Four covers per vehicle, 2,400 a year, each hold a foam float of at least 0.6 L down on the deck of an underwater vehicle and smooth the flow over it; one shape must serve both sides and both ends. Measured on the deck (x along the vehicle from the axis of an upright thruster, y across from the cover's middle line), the deck ends at x 214, a side plate stands at y 49 and a housing bulges to y -50, and these two change places on the other side; the thruster's duct has a radius of 48.5 mm and its axis lies within 1 mm of y 0. Screws of 2.9 mm come up through the 12.7 mm deck at x 50.5, y ±43 and x 203, y ±36, and the cover meets sea water, sun, knocks and a lift of about 7 N from its float, and must let its air out as it dives.

At 2,400 a year one mould pays, provided that the cover is symmetrical about its length and so fits all four places. UV-stabilised polycarbonate takes the knocks and the sun.

The wall is 1.8 mm. The sides lean 6°, the ends 13° and the scoop 1.5°, all in the same sense, so the shell draws straight off its core. At 97 mm wide it keeps 0.5 mm from the side plate. A scoop in the end reaches x 57 at the foot, 8.5 mm clear of the duct.

Four slim bosses, 5.6 mm wide, merge into corners or walls, which steady them. Their 2.5 mm pilot holes are 14 mm deep; a 19 mm screw bites 6.3 mm beyond the deck, ample for 7 N shared by four.

Twelve slots and a 4 mm hole near the highest part of the crown let air out. The decorative seams are 0.3 mm deep. Those across the corners are ledges, since grooves there would lock the part in the mould.

The part in CadQuery (millimetres):

```python
"""Fairing."""

import math
import cadquery as cq

SEAT_DRAFT = 0.6
FAIRING_HALF = 48.5
FAIRING_X = (44, 213.5)
FAIRING_CROWN = [(40, 70.5), (120, 68), (220, 59)]
FAIRING_SCOOP, SCOOP_LEAN = (40, 17, 38), 1.5  # round the upright thruster: middle, depth and half width of an ellipse, which runs out in an arch
FAIRING_SIDE_LEAN, FAIRING_END_LEAN = 6, 13
FAIRING_R, FAIRING_END_R = 22, 6
FAIRING_WALL = 1.8
GATE_PAD = (14, 1, 1.5)  # an upright land at the foot of one side
FAIRING_BOSSES = [(50.5, 43), (203, 36)]  # either side of the middle; each runs up its corner until the leaning wall takes it in
BOSS_D, BOSS_H, BOSS_TIE, PILOT_D, PILOT_DEPTH = 5.6, 45, 40, 2.5, 14
VENT_X, VENT_Y, VENT_SLOT, VENT_PITCH, VENT_COUNT, VENT_HOLE = 76, 12.5, (16, 1.2), 2.3, 6, 4
SEAM_W, SEAM_DEPTH, END_FACE_HALF = 0.8, 0.3, 37
CROWN_SEAM = [(65, 21.5), (183.5, 22), (200, 24), (214, 28.5)]  # in plan: along the crown, and down the round end
SHOULDER_SEAMS = [(43.5, [(182, 45), CROWN_SEAM[1]]), (49, [(61, 44.5), CROWN_SEAM[0]])]  # from that height up to it
CORNER_SEAMS = [((182, 43.5), (208, 46.5)), ((182.8, 52), (208, 47.5)), ((52, 49), (61, 49))]  # seen from the side; these lie across the mould's pull, so each is a ledge


def polar(radius, angle):
    return radius * math.cos(math.radians(angle)), radius * math.sin(math.radians(angle))


def mirrored(half, axis="x"):
    """A whole outline from its half; the other half lies at -x or -y."""
    return half + [(-x, y) if axis == "x" else (x, -y) for x, y in reversed(half)]


def lean(height, angle):
    return height * math.tan(math.radians(angle))


def extrude_across(sketch, amount):
    """A side view, extruded to either side of the middle."""
    profile = cq.Workplane("XZ").placeSketch(sketch)
    return profile.extrude(amount).union(profile.extrude(-amount))


FAIRING_SCREWS = [(x, s * y) for x, y in FAIRING_BOSSES for s in (-1, 1)]


def fairing_form(inset):
    """The fairing's outside before it is scooped, or with inset a form that lies so far inside it."""
    side, end, high = math.radians(FAIRING_SIDE_LEAN), math.radians(FAIRING_END_LEAN), 90
    half, x0, x1 = FAIRING_HALF - inset / math.cos(side), FAIRING_X[0] + inset / math.cos(end), FAIRING_X[1] - inset / math.cos(end)
    crown = cq.Edge.makeThreePointArc(*[cq.Vector(x, z, 0) for x, z in FAIRING_CROWN])
    middle = crown.arcCenter()
    profile = (
        cq.Sketch()
        .polygon([(x0, 0), (x1, 0), (x1 - math.tan(end) * high, high), (x0 + math.tan(end) * high, high), (x0, 0)])
        .push([(middle.x, middle.y)])
        .circle(crown.radius() - inset, mode="i")
        .reset()
    )
    form = extrude_across(profile, half + 1).intersect(
        cq.Workplane("YZ")
        .polyline(mirrored([(half, 0), (half - math.tan(side) * high, high)]))
        .close()
        .extrude(x1 + 1)
    )
    form = form.edges().filter(lambda e: e.Center().z > 1 and e.Center().x > 80).fillet(FAIRING_R - inset).clean()
    return form.faces("<X").edges().filter(lambda e: e.Center().z > 1).fillet(FAIRING_END_R - inset).clean()


def fairing_body(inset):
    """The fairing's outside, or with inset its inside."""
    x, depth, half = FAIRING_SCOOP
    scoop = cq.Workplane("XY", origin=(x, 0, -1)).ellipse(depth + inset, half + inset).val()
    return fairing_form(inset).cut(
        cq.Solid.extrudeLinear(cq.Face.makeFromWires(scoop), cq.Vector(lean(90, SCOOP_LEAN), 0, 90))
    )


def corner_bosses(width):
    """The screw bosses beside the scoop fill their corners."""
    (x, y), r = FAIRING_BOSSES[0], width / 2
    return (
        cq.Workplane("XY")
        .moveTo(x - 10, y - r)
        .lineTo(x, y - r)
        .tangentArcPoint((x + r, y), relative=False)
        .lineTo(x + r, y + 10)
        .lineTo(x - 10, y + 10)
        .close()
        .extrude(BOSS_H, taper=-SEAT_DRAFT)
        .mirror("XZ", union=True)
    )


def end_bosses(width):
    """Those at the round end are tied to the wall."""
    (x, y), (dx, dy) = FAIRING_BOSSES[1], polar(5, BOSS_TIE)
    return (
        cq.Workplane("XY")
        .center(x + dx, y + dy)
        .slot2D(2 * 5 + width, width, BOSS_TIE)
        .extrude(BOSS_H, taper=-SEAT_DRAFT)
        .mirror("XZ", union=True)
    )


def corner_ledge(skin, start, end):
    """The room over a ledge, whose back rises upright until it runs out in the leaning skin."""
    (x0, z0), (x1, z1), high = start, end, 4
    seat = cq.Face.makePlane(basePnt=cq.Vector(x0, 0, z0), dir=cq.Vector(z0 - z1, 0, x1 - x0))
    section = skin.val().intersect(seat).Faces()[0]
    profile = cq.Sketch().polygon([start, end, (x1, z1 + high), (x0, z0 + high), start])
    return extrude_across(profile, FAIRING_HALF + 1).cut(
        cq.Solid.extrudeLinear(section, cq.Vector(0, 0, 2 * high))
    )


def fairing_seams():
    """Fine grooves in the skin, where the crown, the shoulders and the corners meet."""
    high = 90
    skin = fairing_form(0.9 * SEAM_DEPTH)
    lower, upper, front = [corner_ledge(skin, *seam) for seam in CORNER_SEAMS]
    seams = lower.union(upper.add(front))
    seams = seams.cut(
        cq.Workplane("XY")
        .polyline(mirrored([(FAIRING_X[0], END_FACE_HALF), (CROWN_SEAM[0][0], END_FACE_HALF), *CROWN_SEAM], "y"))
        .close()
        .extrude(high)
    )
    for foot, line in [(0, CROWN_SEAM), *SHOULDER_SEAMS]:
        plan = cq.Sketch()
        for (xa, ya), (xb, yb) in zip(line, line[1:]):
            length, angle = math.hypot(xb - xa, yb - ya), math.degrees(math.atan2(yb - ya, xb - xa))
            for s in (-1, 1):
                plan = plan.push([((xa + xb) / 2, s * (ya + yb) / 2)]).slot(length, SEAM_W, s * angle).reset()
        seams = seams.union(cq.Workplane("XY", origin=(0, 0, foot)).placeSketch(plan.clean()).extrude(high))
    return seams.cut(fairing_form(SEAM_DEPTH))


fairing = (
    corner_bosses(BOSS_D)
    .union(end_bosses(BOSS_D))
    .intersect(fairing_body(FAIRING_WALL / 2))
    .union(fairing_body(0).cut(fairing_body(FAIRING_WALL)))
    .cut(fairing_seams())
)
fairing = fairing.union(
    cq.Workplane("XY", origin=(sum(FAIRING_X) / 2, FAIRING_HALF - GATE_PAD[1], 0))
    .box(*GATE_PAD, centered=(True, False, False))
)

# drafted pilot holes, PILOT_D across half way down
fairing = fairing.cut(
    cq.Workplane("XY")
    .pushPoints(FAIRING_SCREWS)
    .circle(PILOT_D / 2 + lean(PILOT_DEPTH / 2, SEAT_DRAFT))
    .extrude(PILOT_DEPTH, taper=SEAT_DRAFT)
)

for y in (-VENT_Y, VENT_Y):
    fairing = fairing.cut(
        cq.Workplane("XY", origin=(VENT_X, y, FAIRING_CROWN[0][1]))
        .rarray(1, VENT_PITCH, 1, VENT_COUNT)
        .slot2D(*VENT_SLOT)
        .extrude(-5)
    )
fairing = fairing.cut(
    cq.Workplane("XY", origin=(VENT_X, 0, FAIRING_CROWN[0][1])).circle(VENT_HOLE / 2).extrude(-5)
)

result = fairing
```
